The electronics in a drone's nose, about 0.7 kg, need one carrier under the front cross beam, which is 44 mm wide. Datum: the beam's middle, on its underside. M4 threads wait at 36 and 120 mm either side; two stiffening channels run forward under the carrier at 36 mm either side, bolted 16 mm before and behind the beam's middle. Ahead of the beam lie the flight controller (64 mm, 111 left) and converter (65 mm, 108 right), each with M4 screws 25 mm either side, a circuit board (76 mm, central), two lamps (112 mm, 66 either side) and a camera (123 mm), the last three hanging below. The board takes M3 screws 36 mm either side and 9.5 mm before and behind its middle; each lamp and the camera have M4 threads 8 mm either side. A loom comes up from below on the centre line, 33.5 mm ahead. Cover pillars stand over the channels at 35 and 122 mm. A radar faces forward at 139 mm, with M4 threads 30 and 80 mm up. The cover's cheeks want a screw at 118 mm either side, 129 ahead and 12.5 below, measured on the outside of their 2.5 mm wall; there they face 32° outward from straight ahead, and 3.4° upward. 500 a year.

Most of these devices want a flat floor, and only the radar and the cheeks want upright faces, so one laser-cut sheet with three bends does it. At 500 a year that needs no tool of its own, and a moved device is only a moved hole.

I take 5052-H32, 2.5 mm thick, which bends at an inside radius of 2.5 mm without cracking. The front edge turns up 95 mm for the radar, over 72 mm of width. At each front corner a wing turns down 22 mm, set flat against the cheek that it meets, with a 5.4 mm hole for a clinch nut, so that nobody has to hold a loose nut behind it, up under the cover.

The stiffening channels carry the bending, so the sheet may be cut away where nothing is screwed to it: four windows take out mass. A 19 mm hole passes the loom from below. Powder coating finishes it.

The model, in CadQuery:

```python
"""Nose tray. Carries the electronics; its front is bent up for the forward radar, and two wings down for the cover's cheeks.
x runs to the left, y aft, and z up from the beam's underside; the beam's middle lies at y = -273.
MID_Z, NOSE_FOOT and the cheeks' points are heights above the ground instead, where the beam's underside lies at TRAY_Z, 560.5."""

import math
import cadquery as cq

Z = cq.Vector(0, 0, 1)
BOTH = (1, -1)
MID_Y = 27
MID_Z = 548
CROSS_W = 44
CROSS_H = 42
PIN_DY = 258
PIN_DZ = 33.5
CROSS_Y = 42
WALL = 2.5
NOSE_FOOT = 510
TRAY_T, TRAY_FRONT, TRAY_BOLTS = 2.5, -412, (-120, 120)
BOARD_AT = (0, -349)
BOARD_BOLT = (36, 9.5)
KEEL_X = BOARD_BOLT[0]
KEEL_GRIP = 16
NOSE_ROOT = MID_Y - PIN_DY - CROSS_Y
PILLARS = [(s * KEEL_X, y) for y in (-395, -308) for s in BOTH]  # the cover's pillars, over the stiffening channels (keels)
CHEEK_SCREW, WING_H, WING_SPAN, CLINCH_D = (118, 548), 22, (-17, 30), 5.4  # each cheek is screwed to a wing of the tray
TRAY_Z = MID_Z + PIN_DZ - CROSS_H / 2
COMPUTER_AT = (111, -337)
CONVERTER_AT = (-108, -338)
LAMP_AT = (66, -385)
LOOM_D = 19
LOOM_Y = -306.5
CAMERA_Y, STALK_BOLT = -396, 8

KEEL_BOLTS = [(s * KEEL_X, e * KEEL_GRIP) for s in BOTH for e in (1, 0, -1)]
CHEEK_FRONT = cq.Vector(180, -366, NOSE_FOOT), cq.Vector(0.62, -1, 0.07).normalized()


def cheek_screw():
    """The screw's place on the front of the left cheek."""
    (at, out), (x, z) = CHEEK_FRONT, CHEEK_SCREW
    return cq.Vector(x, at.y - (out.x * (x - at.x) + out.z * (z - at.z)) / out.y, z)


TRAY_FLANGE, TRAY_R, FRONT_RADAR_Z, TRAY_HALF, TRAY_REAR, FLANGE_HALF = 95, 2.5, (30, 80), 148, NOSE_ROOT + CROSS_W / 2, 36
TRAY_EDGE = TRAY_FRONT + TRAY_T + TRAY_R + 2
WING_LEAN = math.asin(CHEEK_FRONT[1].z)  # radians
LEAN_COS, LEAN_SIN = math.cos(WING_LEAN), math.sin(WING_LEAN)
BEND_TAN = math.tan(math.pi / 4 - WING_LEAN / 2)
WING_SET = (TRAY_R + TRAY_T) * BEND_TAN  # from the corner of its bend to where the bend begins
WING_SCREW = (TRAY_Z - CHEEK_SCREW[1]) / LEAN_COS + WALL * math.tan(WING_LEAN)  # from that corner, down the wing


def wing_frame():
    """On the tray's top, where it would meet the inside of the cheek above the screw; x outward, y along the bend."""
    normal = CHEEK_FRONT[1]
    out = cq.Vector(normal.x, normal.y, 0).normalized()
    corner = cheek_screw() - normal * WALL + (Z * LEAN_COS - out * LEAN_SIN) * WING_SCREW - Z * TRAY_Z
    return cq.Plane(origin=corner, xDir=out, normal=Z)


def wing_root(along):
    p = wing_frame().toWorldCoords((-WING_SET, along, 0))
    return p.x, p.y


WING_ROOT = [wing_root(along) for along in WING_SPAN[::-1]]
SIDE_FRONT = wing_root(WING_SPAN[1] + 6)[1]
STALKS = [LAMP_AT, (-LAMP_AT[0], LAMP_AT[1]), (0, CAMERA_Y)]
BOARD_HOLES = [(BOARD_AT[0] + a * BOARD_BOLT[0], BOARD_AT[1] + b * BOARD_BOLT[1]) for a in BOTH for b in BOTH]
TRAY_HOLES = (
    [(x, NOSE_ROOT) for x in TRAY_BOLTS]
    + PILLARS
    + [(x, NOSE_ROOT + y) for x, y in KEEL_BOLTS]
    + [(x + s * 25, y) for x, y in (COMPUTER_AT, CONVERTER_AT) for s in BOTH]
    + [(x + s * STALK_BOLT, y) for x, y in STALKS for s in BOTH]
)

# the flat of the tray
half = [(TRAY_HALF, TRAY_REAR), (TRAY_HALF, SIDE_FRONT), *WING_ROOT, (WING_ROOT[1][0] - 4, TRAY_EDGE)]
tray = (
    cq.Workplane("XY")
    .polyline(half + [(-x, y) for x, y in half[::-1]])
    .close()
    .extrude(-TRAY_T)
)
tray = tray.edges("|Z").edges(">Y").fillet(4)
tray = tray.edges(
    cq.selectors.BoxSelector(
        (-TRAY_HALF - 1, SIDE_FRONT - 0.5, -TRAY_T), (TRAY_HALF + 1, SIDE_FRONT + 0.5, 0)
    )
).fillet(2)
tray = (
    tray.pushPoints(TRAY_HOLES)
    .hole(4.5)
    .pushPoints(BOARD_HOLES)
    .hole(3.4)
    .pushPoints([(0, LOOM_Y)])
    .hole(LOOM_D)
)

# windows
board_window = cq.Workplane("XY").center(*BOARD_AT).rect(48, 46).extrude(-TRAY_T).edges("|Z").fillet(6)
tray = tray.cut(board_window)
rear_window = cq.Workplane("XY").center(0, -275).rect(48, 26).extrude(-TRAY_T).edges("|Z").fillet(6)
for x in (-84, 0, 84):
    tray = tray.cut(rear_window.translate((x, 0, 0)))

# the front, bent up
bend = [
    (TRAY_EDGE, 0),
    (TRAY_EDGE, -TRAY_T),
    (TRAY_FRONT, -TRAY_T),
    (TRAY_FRONT, TRAY_FLANGE),
    (TRAY_FRONT + TRAY_T, TRAY_FLANGE),
    (TRAY_FRONT + TRAY_T, 0),
]
flange = (
    cq.Workplane("YZ", origin=(-FLANGE_HALF, 0, 0))
    .polyline(bend)
    .close()
    .extrude(2 * FLANGE_HALF)
    .edges(cq.selectors.NearestToPointSelector((0, TRAY_FRONT, -TRAY_T)))
    .fillet(TRAY_R + TRAY_T)
    .edges(cq.selectors.NearestToPointSelector((0, TRAY_FRONT + TRAY_T, 0)))
    .fillet(TRAY_R)
)
flange = flange.cut(
    cq.Workplane("XZ", origin=(0, TRAY_FRONT - 1, 0))
    .pushPoints([(0, z) for z in FRONT_RADAR_Z])
    .circle(4.5 / 2)
    .extrude(-TRAY_T - 2)
)

# a wing, bent down, in its own frame
x, z = WING_H * LEAN_SIN, -WING_H * LEAN_COS
wing_points = [
    (-WING_SET - 1, 0),
    (0, 0),
    (x, z),
    (x - TRAY_T * LEAN_COS, z - TRAY_T * LEAN_SIN),
    (-TRAY_T * BEND_TAN, -TRAY_T),
    (-WING_SET - 1, -TRAY_T),
]
wing_mid = sum(WING_SPAN) / 2
wing = (
    cq.Workplane("XZ", origin=(0, WING_SPAN[0], 0))
    .polyline(wing_points)
    .close()
    .extrude(WING_SPAN[0] - WING_SPAN[1])
    .edges(cq.selectors.NearestToPointSelector((0, wing_mid, 0)))
    .fillet(TRAY_R + TRAY_T)
    .edges(cq.selectors.NearestToPointSelector((-TRAY_T * BEND_TAN, wing_mid, -TRAY_T)))
    .fillet(TRAY_R)
)
clinch_plane = cq.Plane(
    origin=(WING_SCREW * LEAN_SIN, 0, -WING_SCREW * LEAN_COS),
    xDir=(0, 1, 0),
    normal=(LEAN_COS, 0, LEAN_SIN),
)
wing = wing.cut(
    cq.Workplane(clinch_plane).workplane(offset=0.5).circle(CLINCH_D / 2).extrude(-TRAY_T - 1)
)
wing = cq.Workplane(obj=wing.val().moved(cq.Location(wing_frame())))

result = tray.union(flange).union(wing).union(wing.mirror("YZ"))
```
